One of two side plates of a crane's box column, 80.1 mm apart, which carry the boom's pivot and the foot of its lift cylinder. Taking x forwards from the slewing axis and z up from the ground, the plate stands on a flange at z 550, which ends at x 109 under it. It holds a 54 mm pivot tube at (−468, 1240) and a 30 mm pin at (123, 580). The pin's keeper needs two M8 threads at (91.2, 583.5) and (119.5, 611.8). Two 11 mm hoses and two leads leave the box near (−78, 734). Cover bosses sit at (−478, 1160) and (−380, 1029). The pin presses with up to 25.5 kN down and forwards, and the plate is bent by 2.3 kN m near the hoses. It works outdoors; 150 a year.

The column leans back from the flange to the pivot, so I cut the cheek as one slanted piece of 7.94 mm S355. A laser makes the outline and openings; the pin's hole is bored to size after welding to flange, webs and tube.

At the pin the bearing stress is 25,500 / (30 × 7.94) = 107 MPa. The pin lies 14 mm ahead of the flange's edge, so the 15 mm of plate below the hole must hold by itself. To tear out, the pin would shear it on two planes: 25,500 / (2 × 15 × 7.94) = 107 MPa, about half of the 205 MPa at which S355 yields in shear, so 15 mm is enough.

The hoses leave through a slot of 106 × 54 mm with 26 mm corners, turned to lie roughly along the column. Of about 147 mm of depth there, it leaves 53 mm in front and 39 mm behind, with a section modulus of 25.5 cm³: 2.3 kN m gives 90 MPa even with the webs ignored.

The 54.4 mm hole lets the pivot tube slide in for welding. Two 6.6 mm holes at the cover bosses take the welding jig's pins.

CAD program (FreeCAD, mm):

```python
"""Left column cheek, drawn flat: x runs forwards from the slewing axis, y up from the ground, and z from the outer face into the box."""

import math
import FreeCAD as App
import Part
from FreeCAD import Vector

T8 = 7.94
CLEAR = {3: 3.4, 4: 4.5, 5: 5.5, 6: 6.6, 8: 9, 10: 11, 12: 13.5, 16: 17.5}
SIDES = (1, -1)  # left, right
RING_Z = 535
FLANGE_THICK = 15
COLUMN_Z = RING_Z + FLANGE_THICK
PIVOT, LIFT_FOOT = (-468, 1240), (123, 580)
COLUMN_HOSE_HOLE, COLUMN_SLOT, COLUMN_SLOT_ANGLE = (-78, 734), (106, 54, 26), 120
SHROUD_BOLTS = [(-478, 1160), (-380, 1029)]
PIN_D = 30
KEEPER_SCREW = (25, 20)
EYE_D = 54
KEEPER_TURN = {"pivot": 45, "rod": 90, "foot": 135}


def polar(radius, angle, centre=(0, 0)):
    return (centre[0] + radius * math.cos(math.radians(angle)), centre[1] + radius * math.sin(math.radians(angle)))


def turned(point, angle, centre=(0, 0)):
    """The point turned about the origin, then moved to centre."""
    return polar(math.hypot(*point), angle + math.degrees(math.atan2(point[1], point[0])), centre)


def rounded_corners(corners, radii):
    """For each corner of a polygon: where its arc starts, its middle and its end."""
    arcs = []
    for before, corner, after, r in zip(corners[-1:] + corners[:-1], corners, corners[1:] + corners[:1], radii):
        a, b = (before - corner).normalize(), (after - corner).normalize()
        half = math.acos(max(-1, min(1, a.dot(b)))) / 2
        if r and half < math.pi / 2 - 1e-4:
            arcs.append((corner + a * (r / math.tan(half)), corner + (a + b).normalize() * (r / math.sin(half) - r), corner + b * (r / math.tan(half))))
        else:
            arcs.append((corner, None, corner))
    return arcs


def outline(*corners):
    """A polygon as a face; a corner is (x, y) or (x, y, radius)."""
    arcs = rounded_corners([Vector(c[0], c[1], 0) for c in corners], [c[2] if len(c) == 3 else 0 for c in corners])
    edges = []
    for (start, middle, end), (following, _, _) in zip(arcs, arcs[1:] + arcs[:1]):
        if middle is not None:
            edges.append(Part.Arc(start, middle, end).toShape())
        if (following - end).Length > 1e-6:
            edges.append(Part.LineSegment(end, following).toShape())
    return Part.Face(Part.Wire(edges))


def holes(d, points):
    return [Part.makeCylinder(d / 2, T8, Vector(x, y, 0)) for x, y in points]


def keeper_screws(centre, turn):
    return [turned((KEEPER_SCREW[0], s * KEEPER_SCREW[1]), turn, centre) for s in SIDES]


left = True

part = outline((-100, COLUMN_Z), (199, COLUMN_Z, 33), (-400, 1206, 30), (-432, 1276, 34), (-504, 1276, 34), (-504, 1151, 60), (-100, 655, 80)).extrude(Vector(0, 0, T8))
cuts = holes(EYE_D + 0.4, [PIVOT])
cuts += holes(PIN_D, [LIFT_FOOT])
cuts += holes(CLEAR[6], SHROUD_BOLTS)  # for the welding jig's pins
if left:
    cuts += holes(8, keeper_screws(LIFT_FOOT, KEEPER_TURN["foot"]))
    length, width, radius = COLUMN_SLOT
    slot = [(-length / 2, -width / 2), (length / 2, -width / 2), (length / 2, width / 2), (-length / 2, width / 2)]
    slot = [turned(p, COLUMN_SLOT_ANGLE, COLUMN_HOSE_HOLE) + (radius,) for p in slot]
    cuts.append(outline(*slot).extrude(Vector(0, 0, T8)))

result = part.cut(cuts)
Part.show(result)
```
